A small crankshaft in a toy's gearbox can only be threaded through its stems if it comes in two halves, and this is the half without the gear. All positions run along the crank axis from the middle of the stems. The other half ends in a 2.8 mm square peg at 4 mm throw, which starts at 2.1 mm, keeps its full size to 5.5 mm and tapers off to its tip at 6.0 mm. The inner stem fills the first 2 mm; the outer stem reaches 3.4 mm and hangs on a 6.12 mm eye round the same throw. A plate from 6.4 mm on carries the bearing, a 4.11 mm bore that ends at 9.6 mm. The bearing takes up to 46 N while the crank turns at 72 rpm. Assembly is by hand press, and 200,000 are used a year.

This half must carry 46 N into its bearing and hold the other half at a fixed angle without a screw. A square hole does both: at 2.77 mm it is 0.03 mm tighter than the peg, so it presses on and cannot slip round.

The hole runs right through the web and a 6 mm shoulder, and the peg reaches 3.9 mm into its 4.2 mm and grips over the first 3.4 mm, up to its taper. The shoulder also carries one side of the outer stem and leaves about 1 mm of wall at the square's corners. The web is 2.8 mm thick and stands 0.1 mm clear of stem and plate.

The 4 mm journal is 3.3 mm long. Loaded in the middle of its bearing it bends with 46 x 1.7 = 78 N mm, or about 13 MPa, which is easy for acetal. Acetal also runs well in a plain plastic bore. The part is moulded with its parting at the back of the web, and a small blind hole cores the web and runs 1 mm into the journal.

The part in FreeCAD (millimetres):

```python
"""Crank cheek: the half of a crankshaft without the gear. Z is 0 at the middle of the stems; the brief's positions lie at negative Z, toward the plate."""

import math
import FreeCAD as App
import Part
from FreeCAD import Vector

DRAFT = 1
FINE = 0.8
PLAY = 0.1
LEAD_IN = 0.5
THROW = 4
PLATE_Z = (-7.5, -6.4)
CRANK_SHOULDER = 6
CRANK_SQUARE = 2.8
JOURNAL = 4
JOURNAL_ENDS = (-9.6, 13.6)
ROD_FLATS = 4
STEM_HALF = 3.4


def slope(angle):
    return math.tan(math.radians(angle))


def peg(d, z0, z1, x=0, draft=FINE):
    """A round peg or hole, d across at z0, that narrows toward z1 by the draft."""
    way, high = Vector(0, 0, math.copysign(1, z1 - z0)), abs(z1 - z0)
    if draft:
        return Part.makeCone(d / 2, d / 2 - high * slope(draft), high, Vector(x, 0, z0), way)
    return Part.makeCylinder(d / 2, high, Vector(x, 0, z0), way)


def spigot(d, z0, z1, x=0, size=LEAD_IN):
    """A peg that ends in a chamfer."""
    neck = z1 - math.copysign(size, z1 - z0)
    return peg(d, z0, neck, x, draft=0).fuse(peg(d, neck, z1, x, draft=45))


def crank_web(z0, z1, shoulder):
    """One web of a crank, and the shoulder on it that carries the outer stem."""
    high = z1 - z0
    r0 = (CRANK_SHOULDER + 1.2) / 2
    r1 = r0 - high * slope(DRAFT)
    # Half a cone round each end, and a tapered bar between them
    end = Part.makeCone(r0, r1, high, Vector(0, 0, z0), Vector(0, 0, 1), 180)
    near = end.rotated(Vector(0, 0, 0), Vector(0, 0, 1), 90)
    far = end.rotated(Vector(0, 0, 0), Vector(0, 0, 1), -90).translated(Vector(THROW, 0, 0))
    profile = Part.makePolygon([
        Vector(0, -r0, z0),
        Vector(0, r0, z0),
        Vector(0, r1, z1),
        Vector(0, -r1, z1),
        Vector(0, -r0, z0),
    ])
    bar = Part.Face(profile).extrude(Vector(THROW, 0, 0))
    web = bar.multiFuse([near, far]).removeSplitter()
    return web.fuse(spigot(CRANK_SHOULDER, z1, shoulder, THROW, size=0.3))


back, shoulder, half = PLATE_Z[1] + PLAY, -ROD_FLATS / 2 - PLAY, CRANK_SQUARE / 2 - 0.015

cheek = crank_web(back, -STEM_HALF - PLAY, shoulder)
cheek = cheek.fuse(spigot(JOURNAL, back, JOURNAL_ENDS[0])).removeSplitter()
cheek = cheek.cut(Part.makeBox(2 * half, 2 * half, shoulder - back, Vector(THROW - half, -half, back)))
cheek = cheek.cut(peg(1.8, -STEM_HALF, back - 1, -0.4))

result = cheek.removeSplitter()
Part.show(result)
```
